The compression valve of a small oil damper is a pack of four identical discs, clamped on a 6 mm spigot. Please design the disc.

Under the pack is a piston face with a 9 mm hub and, level with it, three round seats. Each seat is 3.6 mm across, centred 6.7 mm from the axis, round a 2.5 mm port. On top is an 8 mm spacer, 0.3 mm thick, and then a flat plate. Oil from the ports must lift the pack's edge, by 0.3 mm at most, and the pack must shut again at once, millions of times. Together the four should bend like a single disc about 0.24 mm thick. The surrounding skirt is 19.8 mm inside. We need 400,000 discs a year.

Bending stiffness goes with the cube of thickness, so four loose discs that match one of 0.24 mm are each 0.24 / ∛4 = 0.15 mm thick. For the same lift the stress in a disc follows its thickness, so each sees about 63% of what the single disc would. That is what a valve flexing millions of times needs.

The seats reach 6.7 + 1.8 = 8.5 mm from the axis, so the disc is 17 mm across and just covers them. The ports end at 7.95 mm, which leaves 0.55 mm of land under the edge. The bore is 6.2 mm, for a free fit on the spigot.

I blank it from hardened spring steel strip and tumble it. Any burr would hold the disc off its seat, and the valve would leak at low speed.

CAD program (CadQuery, mm):

```python
"""Compression disc."""

import cadquery as cq

STACK_BORE = 6.2
DISC_D = 17
SOFT_T = 0.15

d = DISC_D
bore = STACK_BORE
length = SOFT_T

result = cq.Workplane("XY").circle(d / 2).circle(bore / 2).extrude(length)
```
